A 16 mm ball screw reaches about 400 mm beyond its bearings and turns at up to 3,000 rpm inside a hollow steel rod. At that speed a free end could whip. This part steadies the end.

- Screw's tip: a journal 7.9 mm in diameter and 10.2 mm long, between a 16 mm shoulder and a removable 17 mm stop.
- Rod: 18 mm bore, sliding past at up to 250 mm/s.
- Air must pass from one side to the other as the rod moves.
- Some grease, no regular supply.
- It may turn with the screw or stand still.
- Quantity: 600 a year.

The ring rubs on steel both inside and out with little grease, so I choose acetal. The rubbing speed is highest at the outside, when the ring turns with the screw: π x 0.0176 x 50 = 2.8 m/s.

It is turned from rod; 600 a year doesn't pay for a mould. The outside is 17.6 mm, which leaves 0.2 mm all round in the rod: free in normal running, but closing before a whip can grow. The 8 mm bore has 0.1 mm of play on the journal. A length of 10 mm leaves 0.2 mm of end float, so the ring is never pinched by the stop.

Three flutes of 1.5 mm radius, cut 1.3 mm deep along the outside, let the air through. Chamfers of 0.5 mm on the outer edges help it into the rod.

The part in CadQuery (millimetres):

```python
"""Folded tip ring. Floats on the screw's tip, and steadies it in the rod's bore."""

import cadquery as cq

rod_bore = 18
LEAD_IN = 0.5
RUN_PLAY = 0.2
RING_LONG = 10
RING_SEAT = 8
RING_FLUTE = 3

outside = rod_bore - 2 * RUN_PLAY
ring = (
    cq.Workplane("XY")
    .circle(outside / 2)
    .extrude(RING_LONG)
    .faces("|Z")
    .edges()
    .chamfer(LEAD_IN)
    .faces(">Z")
    .workplane(origin=(0, 0, RING_LONG))
    .hole(RING_SEAT)
    .polarArray(rod_bore / 2, 0, 360, 3)
    .hole(RING_FLUTE)  # air passages
)

result = ring
```
